At each end of a robot's squeegee a small roller fends off walls and shelf feet, so that rubber and casting never scrape. It turns about an upright shoulder screw: 6 mm in diameter, 12 mm long under a head 10 mm wide and 4.5 mm high, standing on a flat face. Measured from that axis, the farthest corner of the casting below lies 13 mm out, and a step in the casting rises 17 mm inboard. The squeegee breaks away at about 50 N on its tip, so the roller never sees much more. It passes walls at up to 1 m/s, wet and gritty, and must not mark paint. Two go on every robot, 2,000 a year.

Thirty millimetres is the diameter that fits: a radius of 15 mm stands 2 mm proud of the casting's farthest corner, and leaves 2 mm to the step inboard.

I turn it from light acetal rod. Acetal runs on the steel screw without grease or a bush, takes up hardly any water and leaves no black marks. The load is small: 50 N on a bore 6 mm wide and 11.6 mm long is 0.7 MPa.

The bore is 6.2 mm, for free running with some grit about. It is 0.4 mm shorter than the screw's shoulder, so a tightened screw cannot pinch the roller. An 11 mm counterbore sinks the head almost flush, and nothing above the roller can catch. The roller is 16 mm high, with 1 mm chamfers on both rims. Drilling, counterboring and turning need only one bar and one lathe, which suits a cheap wearing part.

The part in FreeCAD (millimetres):

```python
"""Tip roller."""

import FreeCAD as App
import Part
from FreeCAD import Vector

ROLLER_D = 30

roller = Part.makeCylinder(ROLLER_D / 2, 16)
rims = [e for e in roller.Edges if isinstance(e.Curve, Part.Circle)]
roller = roller.makeChamfer(1, rims)

bore = Part.makeCylinder(3.1, 16)
counterbore = Part.makeCylinder(5.5, 16 - 11.6, Vector(0, 0, 11.6))

result = roller.cut(bore).cut(counterbore)
Part.show(result)
```
